- Upper half of a toy grabber's arm, with its handle. Indoor use, 100,000 a year; moulds without side cores.
- Datum: handle's rear face, centre line, joint plane (x, y, z in mm).
- Lower shell: meets at z = 0 with a lip 0.6 high, 0.7 in from the skin. It brings 2.6 x 8 screws, 6.6 into this half, at (9.5, ±35), (100, ±10), (229, ±14), (305, ±8).
- Trigger: 68.6 wide; tongues 2.6 thick, out to y = ±39.3, at x = 49.5 to 68, sliding back 24. They stop here under 100 N, shared with the lower shell.
- Grips: x = 131.5 to 207, outside y = ±13.3; end tabs 2.4 thick, 8 wide, 4.1 long.
- Wire, 1.5, on the axis. Spring, 8.7 across, pushes back 11 N at x = 331.
- Hand: cuff takes x = 320 to 338, where the arm tapers to 39 wide; 5.2 bosses pass at (329, ±10).
- Styling: pipes, hoses, raised panel.

Every moving or trapped neighbour lies on the joint plane, so I cut all their seats as notches in the shell's edge. The mould then only opens and shuts. ABS is stiff, takes thread-forming screws and carries the colour.

Walls are 1.4 mm with 1.5 degrees of draft; the barrel's end faces and the sides of the flat between the grips have 0.6. The wall thins to 0.8 mm at the sides of the neck's step and in the shallow recesses at the grips' ends, over lengths short enough for ABS to fill. The rebate for the lower shell's lip leaves 0.6 mm along the seam, and only 0.3 mm at the sides of the neck's step; that edge is 0.7 mm high, but it is the likeliest place for a short shot. The trigger's tracks run from x = 25.5 to 68 and leave 0.2 mm of play. Each tongue brings 50 N to 1.4 x 2.6 mm of wall in the two shells together: 14 MPa, well within ABS.

The skin steps at the handle, neck and barrel, where a thin wall would flex, so lengthwise ribs cross each step. Two notched cross ribs, at x = 168 and 254, guide the wire. The spring bears on another, backed by a lengthwise rib.

Screw bosses are 5.2 mm across with 2.2 mm pilots. The panel is cored from inside to keep the wall even and avoid a sink mark. Ribs meet the skin 1.2 to 1.5 mm thick, about its own thickness, so sink lines may still show over them, also across the panel at x = 254.

CAD program (build123d, mm):

```python
"""Upper arm shell."""

import math
from bisect import bisect
from functools import cache
from itertools import accumulate
from build123d import *

UP, DOWN = 1, -1
STROKE = 24
WALL = 1.4
DRAFT = 1.5
RIB_DRAFT = 0.6
RIB = 1.1  # at its edge
PLAY = 0.2
LIP_INSET, LIP_HEIGHT, LIP_PLAY = 0.7, 0.6, 0.1  # half lap along every seam
REACH = 26  # ribs, bosses and holes are drawn this far from the parting, and end at the wall
PILOT_D, PILOT_LEAD, CLEARANCE_D, BOSS_D, WELL_D, WELL_BOSS_D = 2.2, 0.3, 3, 5.2, 5.6, 7.8
ARM_SCREWS = [(x, s * y) for x, y in ((9.5, 35), (100, 10), (229, 14), (305, 8)) for s in (1, -1)]
WRIST_SCREWS, CUP_FLOOR = [(329, 10), (329, -10)], 1.2  # they clamp the floors of two cups in the arm between the hand's bosses
HANDLE_HALF, HANDLE_HEIGHT, HANDLE_EDGE = 45, 10, 1.8
HANDLE_SHOULDER, HANDLE_NOSE = 77, 107.5  # the bars turn in by 45 degrees at the shoulder
WINDOW_REAR, WINDOW_SHOULDER, WINDOW_NOSE, WINDOW_HALF = 19.5, 71.5, 93.5, 34.5
SHOULDER_R, CORNER_R = 10, 3
NECK = [(92.5, 17.5, 12.6), (102.3, 19.3, 13.1), (103.3, 19.9, 13.7), (118, 21.8, 14.5), (121, 28, 17.4), (123, 29.7, 18.5), (131.5, 29.7, 18.5)]
FOREARM = [(207, 29.7, 18.5), (217, 29.7, 18.5), (223.5, 23, 14), (338, 19.5, 11.7)]
BAY_REAR, BAY_FRONT, ARM_END = NECK[-1][0], FOREARM[0][0], FOREARM[-1][0]  # the side grips lie in the bays
PLATE_REAR, PLATE_FRONT, PLATE_HALF, PLATE_HEIGHT, PLATE_EDGE = 130, 208.5, 13.3, 20, 0.6  # the flat between the grips
TUNNEL_HEIGHT = 16  # joins neck, flat and forearm inside
NICK_LENGTH, NICK_DEPTH, NICK_WIDE, NICK_NARROW = 3.7, 0.6, (14.3, 27), (17.5, 24.7)  # trapezoid recess at each end of a grip
PIPE_D, PIPE = 2.6, [(104.5, 5.2, 1.4), (117, 5.2, 1.6), (122, 5.2, 1.4), (130.7, 5.2, 1)]
SLEEVE_D, SLEEVES = 3.4, [[(104, 5.2, 1.8), (116.5, 5.2, 2)], [(127.5, 5.2, 1.5), (130.5, 5.2, 1.5)]]
HOSE_D, HOSE = 3.2, [(209, 6.1, 1.3), (215.5, 6.6, 1.1), (225.5, 7.3, 2.1), (235.5, 7.9, 1.6), (248.5, 8.7, 1.6), (267.5, 10.2, 1.6), (282.5, 11.9, 1.6),
                     (297, 13.9, 1.6), (308.5, 14.8, 1.6), (319, 15, 1.6)]
FERRULE_D, FERRULES = 4.4, [[(208, 6.1, 1.7), (211, 6.1, 1.7)], [(318, 15, 2), (319.8, 15, 2)]]
PANEL_REAR, PANEL_FRONT, PANEL_HALF, PANEL_RISE, PANEL_RIM, PANEL_SINK = 247, 295, (11, 10), 1, 1, 0.4
BUTTON_X, BUTTON_D, BUTTON_RING = 281.5, 6.4, 0.9
WIRE_GUIDES, GUIDE_HALF, WIRE_WAY = (168, 254), 4, 2.5  # notched cross ribs
NECK_RIB_X, NECK_RIB_EDGE = (104, 140), 6  # ribs under the pipes carry a knock across the neck's step
HANDLE_RIB_X, HANDLE_RIB_Y, HANDLE_RIB_EDGE = (86, 104), 18.4, 1  # the neck's side walls run on as ribs to the window's wall
BARREL_RIB_X, BARREL_RIB_EDGE = (207.5, 228), 3  # the flat's side walls run on as ribs to the next bosses
SEAT_HALF, SEAT_RIB = 6, 6  # the cross rib that the spring bears on, and the rib behind it
TAB_LENGTH, TAB_WIDTH, TAB_THICK = 4.5, 8, 2.4  # trapped between the arm shells
TONGUE_REAR, TONGUE_FRONT, TONGUE_REACH, TONGUE_THICK = 49.5, 68, 39.5, 2.6  # runs in the rails
SPRING_D = 8.7
SPRING_REAR = ARM_END - 7  # in a pocket of the arm's end
FINGERS = {"Index": (447.5, 29.2, 5.5, 19.3, (33, 31, 39)), "Middle": (448.9, 5.6, 1, 20.8, (38, 33, 40)),
           "Ring": (447.8, -18.7, -1.5, 20.3, (35, 31, 36)), "Little": (444.5, -41.4, -3, 19.3, (31, 25, 27))}
ON_FLOOR = (Align.CENTER, Align.CENTER, Align.MIN)


def tan(degrees):
    return math.tan(math.radians(degrees))


def bow(y0, y1, z0, z1, n, spans=12):
    """Points (y, z) at even steps on half a superellipse from y1 over z1 to y0. n: 2 is an ellipse, 4 nearly square."""
    turns = [k * math.pi / 400 for k in range(401)]
    fine = [Vector((y0 + y1) / 2 + (y1 - y0) / 2 * math.copysign(abs(math.cos(t)) ** (2 / n), math.cos(t)), z0 + (z1 - z0) * round(math.sin(t), 9) ** (2 / n)) for t in turns]
    run = [0, *accumulate((b - a).length for a, b in zip(fine, fine[1:]))]
    spots = [(bisect(run, s := run[-1] * k / spans) - 1, s) for k in range(1, spans)]
    points = [fine[0], *(fine[i] + (fine[i + 1] - fine[i]) * ((s - run[i]) / (run[i + 1] - run[i])) for i, s in spots), fine[-1]]
    return [(p.X, p.Y) for p in points]


def curve(points, start, end):
    step = (Vector(points[1]) - Vector(points[0])).length
    return Edge.make_spline([Vector(p) for p in points], [Vector(t).normalized() * step for t in (start, end)], parameters=list(range(len(points))), scale=False)


def arch(x, y0, y1, height, n=2, side=UP, lean=0.0, base=0.0, ridges=0.0, spans=12):
    """Section of a half shell at x. It has draft, and two short legs that run on past the parting; lean tips it along X."""
    middle, slope, pitch = (y0 + y1) / 2, min(tan(DRAFT), (y1 - y0) / height / 8), (FINGERS["Index"][1] - FINGERS["Little"][1]) / 3
    spot = lambda y, z: (x + lean * z, y, base + side * z)
    ridge = lambda y, z: ridges * (z / height) ** 4 * math.cos(2 * math.pi * (y - FINGERS["Index"][1]) / pitch)
    points = [spot(y - (y - middle) * slope * (z + 0.3) / (y1 - middle), z + ridge(y, z)) for y, z in bow(y0, y1, -0.3, height, n, spans)]
    top = curve(points, (lean, -slope, side), (-lean, -slope, -side))
    legs = [points[-1], spot(y0 - 2 * slope, -2.3), spot(y1 + 2 * slope, -2.3), points[0]]
    return Face(Wire([top, *(Edge.make_line(a, b) for a, b in zip(legs, legs[1:]))]))


def even(rows, count):
    """Rows at even steps, on curves that pass through the given ones and never overshoot them."""
    steps = [math.hypot(b[0] - a[0], max(abs(v - u) for u, v in zip(a[1:], b[1:]))) for a, b in zip(rows, rows[1:])]
    rates = [[(v - u) / h for u, v in zip(a, b)] for a, b, h in zip(rows, rows[1:], steps)]
    slopes = [rates[0], *([2 * p * q / (p + q) if p * q > 0 else 0 for p, q in zip(a, b)] for a, b in zip(rates, rates[1:])), rates[-1]]
    out = []
    for i in range(count):
        s, k = i * sum(steps) / (count - 1), 0
        while k < len(steps) - 1 and s > steps[k]:
            s, k = s - steps[k], k + 1
        t, h = s / steps[k], steps[k]
        out.append([(1 + 2 * t) * (1 - t) ** 2 * a + t * (1 - t) ** 2 * h * p + t * t * (3 - 2 * t) * b + t * t * (t - 1) * h * q
                    for a, b, p, q in zip(rows[k], rows[k + 1], slopes[k], slopes[k + 1])])
    return out


def inset(rows, wall, ways):
    """Rows moved in by wall, nearly square to the skin; the wall thins on a short, steep step. ways: for each size after x, the sign that leads inward (0 leaves it)."""
    out = []
    for k, row in enumerate(rows):
        a, b = rows[max(k - 1, 0)], rows[min(k + 1, len(rows) - 1)]
        out.append((row[0], *(v + way * wall * math.hypot(1, (q - p) / (b[0] - a[0])) for v, p, q, way in zip(row[1:], a[1:], b[1:], ways))))
    return out


def level(rows, x):
    """The sizes at x, on straight lines between the rows."""
    k = min(max(bisect([r[0] for r in rows], x), 1), len(rows) - 1)
    a, b = rows[k - 1], rows[k]
    return [u + (v - u) * (x - a[0]) / (b[0] - a[0]) for u, v in zip(a[1:], b[1:])]


def skinned(sections, ruled=False):
    with BuildPart() as body:
        loft(sections, ruled=ruled)
    return body.part


def block(x0, x1, y0, y1, z0, z1, draft=0.0):
    """A box that has these sizes at z0, and narrows toward z1 by draft (widens, if that is negative)."""
    with BuildPart() as body:
        with BuildSketch(Plane.XY.offset(z0)):
            with Locations(((x0 + x1) / 2, (y0 + y1) / 2)):
                Rectangle(abs(x1 - x0), abs(y1 - y0))
        extrude(amount=z1 - z0, taper=draft)
    return body.part


def post(x, y, d, z0, z1, draft=0.0):
    """A round post, d across at z0, that narrows toward z1 by draft (widens, if that is negative)."""
    with BuildPart() as body:
        with Locations(Plane((x, y, z0), z_dir=(0, 0, z1 - z0))):
            if draft:
                Cone(d / 2, d / 2 - abs(z1 - z0) * tan(draft), abs(z1 - z0), align=ON_FLOOR)
            else:
                Cylinder(d / 2, abs(z1 - z0), align=ON_FLOOR)
    return body.part


def rib(x0, x1, y, z, side):
    """A lengthwise rib from its edge at z to the wall of that side."""
    return block(x0, x1, y - RIB / 2, y + RIB / 2, z, side * REACH, -RIB_DRAFT)


def cross_rib(x, half, side):
    """A crosswise rib. In the upper half it clears the lower half's lip."""
    return block(x - RIB / 2, x + RIB / 2, -half, half, (LIP_HEIGHT + 2 * PLAY) * (side == UP), side * REACH, -RIB_DRAFT)


def half_of(solid, parting, side):
    with BuildPart() as half:
        add(solid)
        split(bisect_by=parting, keep=Keep.TOP if side == UP else Keep.BOTTOM)
    return half.part


def rim(body, wall, parting):
    """The outline of a pair of shells on their parting, moved in by wall."""
    inside = half_of(body(UP, wall), parting, UP)
    return max((f for f in inside.faces() if f.is_planar and f.normal_at().dot(parting.z_dir) < -0.999), key=lambda f: f.area)


def seam(body, side, parting=Plane.XY):
    """All that lies within the half lap of a pair of shells: the lip that stands out of the lower, or the rebate for it in the upper."""
    outline = rim(body, LIP_INSET - LIP_PLAY * (side == UP), parting)
    with BuildPart() as lap:
        extrude(outline, amount=LIP_HEIGHT + LIP_PLAY * (side == UP), dir=(0, 0, 1))
    return lap.part


def pilot(x, y, mouth, side):
    """The hole that a screw forms its thread in, with a lead-in."""
    return [post(x, y, PILOT_D, mouth, mouth + side * REACH, RIB_DRAFT), post(x, y, PILOT_D + 2 * PILOT_LEAD, mouth, mouth + side * 2 * PILOT_LEAD, 45)]


def screw_bosses(places, side, top=0.0):
    """Bosses with pilot holes in the upper half; in the lower, the walls of the wells that the screws sit in."""
    with BuildPart() as bosses:
        add([post(x, y, BOSS_D if side == UP else WELL_BOSS_D, top, side * REACH, -RIB_DRAFT) for x, y in places])
        if side == UP:
            add([tool for x, y in places for tool in pilot(x, y, top, UP)], mode=Mode.SUBTRACT)
    return bosses.part


def screw_wells(places, top=0.0, d=WELL_D, floor=WALL):
    with BuildPart() as wells:
        add([post(x, y, d, top - floor, -REACH, -RIB_DRAFT) for x, y in places])
        add([post(x, y, CLEARANCE_D, top, top - floor) for x, y in places])
    return wells.part


def barrel(rows, wall, side):
    """A stepped length of the arm, with draft on its end faces."""
    ends = [1, *[0] * (len(rows) - 2), -1]
    return skinned([arch(x + end * wall, -half, half, height, 2, side, end * tan(RIB_DRAFT))
                    for (x, half, height), end in zip(inset(rows, wall, (-1, -1)), ends)], ruled=True)


def handle_outline(rear, shoulder, nose, half, rear_r, shoulder_r):
    tip = half - (nose - shoulder)
    with BuildSketch() as outline:
        Polygon((rear, -half), (shoulder, -half), (nose, -tip), (nose, tip), (shoulder, half), (rear, half), align=None)
        fillet(outline.vertices().group_by(Axis.X)[1], shoulder_r)
        fillet(outline.vertices().group_by(Axis.X)[0], rear_r)
    return outline.sketch


def crown_edges(body, side):
    return body.edges().group_by(Axis.Z)[-1 if side == UP else 0]


@cache
def arm_body(side, wall=0.0):
    """Half of handle, neck, barrel and forearm as one solid; with wall, the room inside it, which runs on past the parting."""
    past, corner = 2 * bool(wall), wall * tan(22.5)
    start, edge = Plane.XY.offset(-side * past), wall - past * tan(DRAFT)
    with BuildPart() as body:
        with BuildSketch(start):
            add(handle_outline(edge, HANDLE_SHOULDER - corner, HANDLE_NOSE - wall, HANDLE_HALF - edge, HANDLE_EDGE + 0.6 - wall, SHOULDER_R - wall))
        extrude(amount=side * (HANDLE_HEIGHT - wall + past), taper=DRAFT)
        with BuildSketch(start):
            add(handle_outline(WINDOW_REAR - edge, WINDOW_SHOULDER + corner, WINDOW_NOSE + wall, WINDOW_HALF + edge, CORNER_R + wall, CORNER_R + wall))
        extrude(amount=side * REACH, taper=-DRAFT, mode=Mode.SUBTRACT)
        if not wall:
            fillet(crown_edges(body, side), HANDLE_EDGE)
        with BuildPart() as plate:
            add(block(PLATE_REAR + 1.5 * wall, PLATE_FRONT - wall, wall - PLATE_HALF, PLATE_HALF - wall, -side * past, side * (PLATE_HEIGHT - wall), RIB_DRAFT))
            if wall:
                add(block(PLATE_REAR - 3, PLATE_FRONT + 3, wall - PLATE_HALF, PLATE_HALF - wall, -side * past, side * (TUNNEL_HEIGHT - wall), RIB_DRAFT))
            else:
                fillet(crown_edges(plate, side), PLATE_EDGE)
        for rows in (NECK, FOREARM):
            add(half_of(barrel(rows, wall, side), start, side))
    return body.part


def bead(path, y_sign, rows, d, side, smooth=False):
    """A half-sunk pipe on the length of the arm that rows describe."""
    tops = [(x, y_sign * y, height * math.sqrt(1 - (y / half) ** 2) + rise) for x, y, rise in path for half, height in [level(rows, x)]]
    sections = [arch(x, y - d / 2, y + d / 2, d / 2, 2, side, base=side * (top - d / 2), spans=6) for x, y, top in (even(tops, 20) if smooth else tops)]
    return skinned(sections, ruled=not smooth)


def panel_outline(edge):
    rear, front = (half - edge for half in PANEL_HALF)
    with BuildSketch() as outline:
        Polygon((PANEL_REAR + edge, -rear), (PANEL_FRONT - edge, -front), (PANEL_FRONT - edge, front), (PANEL_REAR + edge, rear), align=None)
    return outline.sketch


def panel(side):
    """The raised panel on the forearm, with its rim and its ring."""
    with BuildPart() as raised:
        with BuildSketch(Plane.XY.offset(side * (FOREARM[-1][2] - 3))):
            add(panel_outline(0))
        extrude(amount=side * REACH)
        add(barrel(FOREARM[2:], -PANEL_RISE, side), mode=Mode.INTERSECT)
        with BuildPart(mode=Mode.SUBTRACT):
            with BuildSketch(Plane.XY.offset(side * (FOREARM[-1][2] - 3))):
                add(panel_outline(PANEL_RIM))
                with Locations((BUTTON_X, 0)):
                    Circle(BUTTON_D / 2, mode=Mode.SUBTRACT)
                    Circle(BUTTON_D / 2 - BUTTON_RING)
            extrude(amount=side * REACH)
            add(barrel(FOREARM[2:], PANEL_SINK - PANEL_RISE, side), mode=Mode.SUBTRACT)
    return raised.part


def panel_room(side):
    """The panel is cored from inside, so that the wall stays even."""
    with BuildPart() as room:
        with BuildSketch(Plane.XY.offset(side * (FOREARM[-1][2] - 4))):
            add(panel_outline(PANEL_RIM))
        extrude(amount=side * REACH)
        add(barrel(FOREARM[2:], WALL + PANEL_SINK - PANEL_RISE, side), mode=Mode.INTERSECT)
    return room.part


def nicks(side):
    """The shallow trapezoids in the barrel at the ends of the grips."""
    with BuildPart() as recesses:
        with BuildSketch(Plane.XY.offset(side * 3)):
            for x, way in ((BAY_REAR, -1), (BAY_FRONT, 1)):
                for s in (1, -1):
                    corners = [(x - way, NICK_WIDE[0]), (x, NICK_WIDE[0]), (x + way * NICK_LENGTH, NICK_NARROW[0]), (x + way * NICK_LENGTH, NICK_NARROW[1]), (x, NICK_WIDE[1]), (x - way, NICK_WIDE[1])]
                    Polygon(*[(u, s * v) for u, v in corners][::s * way], align=None)
        extrude(amount=side * REACH)
        add(barrel([(NECK[-2][0], *NECK[-1][1:]), FOREARM[1]], NICK_DEPTH, side), mode=Mode.SUBTRACT)
    return recesses.part


def arm_notches():
    """Openings along the arm's seam: the trigger's tracks, the seats of the grips' tabs, and the ways of wire and spring."""
    track, tab, way = TONGUE_THICK / 2 + PLAY, TAB_THICK / 2 + PLAY, WIRE_WAY / 2
    with BuildPart() as notches:
        for s in (1, -1):
            add(block(TONGUE_REAR - STROKE, TONGUE_FRONT, s * (WINDOW_HALF - 1), s * TONGUE_REACH, -track, track))
            for x, inward in ((BAY_REAR, -1), (BAY_FRONT, 1)):
                add(block(x - inward * 0.5, x + inward * TAB_LENGTH, s * (PLATE_HALF + PLAY / 2), s * (PLATE_HALF + TAB_WIDTH + 2 * PLAY), -tab, tab))
        add(block(NECK[0][0] - 1, ARM_END - WALL, -way, way, -way, way))
        with BuildSketch():
            Polygon((ARM_END - WALL - 1, 0), (ARM_END + 1, 0), (ARM_END + PLAY, SPRING_D / 2 + PLAY), (ARM_END - WALL - 1, SPRING_D / 2 + PLAY), align=None)
        revolve(axis=Axis.X)
    return notches.part


def wrist_holes(side):
    """The hand back's bosses pass through the upper shell. The palm's enter two cups of the lower."""
    if side == DOWN:
        return [screw_wells(WRIST_SCREWS, d=WELL_BOSS_D + 2 * PLAY, floor=CUP_FLOOR)]
    return [post(x, y, BOSS_D + 2 * PLAY, 2, REACH, -RIB_DRAFT) for x, y in WRIST_SCREWS]


@cache
def arm_shell(side):
    seat = SPRING_REAR - RIB / 2 - SPRING_D / 2 * tan(RIB_DRAFT)
    with BuildPart() as shell:
        add(arm_body(side))
        add(nicks(side), mode=Mode.SUBTRACT)
        add(panel(side))
        for s in (1, -1):
            add(bead(PIPE, s, NECK, PIPE_D, side))
            add([bead(sleeve, s, NECK, SLEEVE_D, side) for sleeve in SLEEVES])
            add(bead(HOSE, s, FOREARM, HOSE_D, side, smooth=True))
            add([bead(ferrule, s, FOREARM, FERRULE_D, side) for ferrule in FERRULES])
        if side == DOWN:
            add(seam(arm_body, side))
        with BuildPart(mode=Mode.SUBTRACT):
            add([arm_body(side, WALL), panel_room(side)])
            if side == UP:
                add(seam(arm_body, side))
            else:
                add([post(x, y, WELL_BOSS_D + 2 * PLAY + 2 * RIB, 0, -REACH, -RIB_DRAFT) for x, y in WRIST_SCREWS], mode=Mode.SUBTRACT)
            add(screw_bosses(ARM_SCREWS, side), mode=Mode.SUBTRACT)
            add([cross_rib(x, GUIDE_HALF, side) for x in WIRE_GUIDES], mode=Mode.SUBTRACT)
            add([rib(*NECK_RIB_X, s * PIPE[0][1], side * NECK_RIB_EDGE, side) for s in (1, -1)], mode=Mode.SUBTRACT)
            add([rib(*HANDLE_RIB_X, s * HANDLE_RIB_Y, side * HANDLE_RIB_EDGE, side) for s in (1, -1)], mode=Mode.SUBTRACT)
            add([rib(*BARREL_RIB_X, s * (PLATE_HALF - WALL / 2), side * BARREL_RIB_EDGE, side) for s in (1, -1)], mode=Mode.SUBTRACT)
            add([cross_rib(seat, SEAT_HALF, side), rib(seat - SEAT_RIB, seat, 0, side * (WIRE_WAY / 2 + PLAY), side)], mode=Mode.SUBTRACT)
        add([arm_notches(), *wrist_holes(side)], mode=Mode.SUBTRACT)
        if side == DOWN:
            add(screw_wells(ARM_SCREWS), mode=Mode.SUBTRACT)
    return shell.part


result = arm_shell(UP)
```
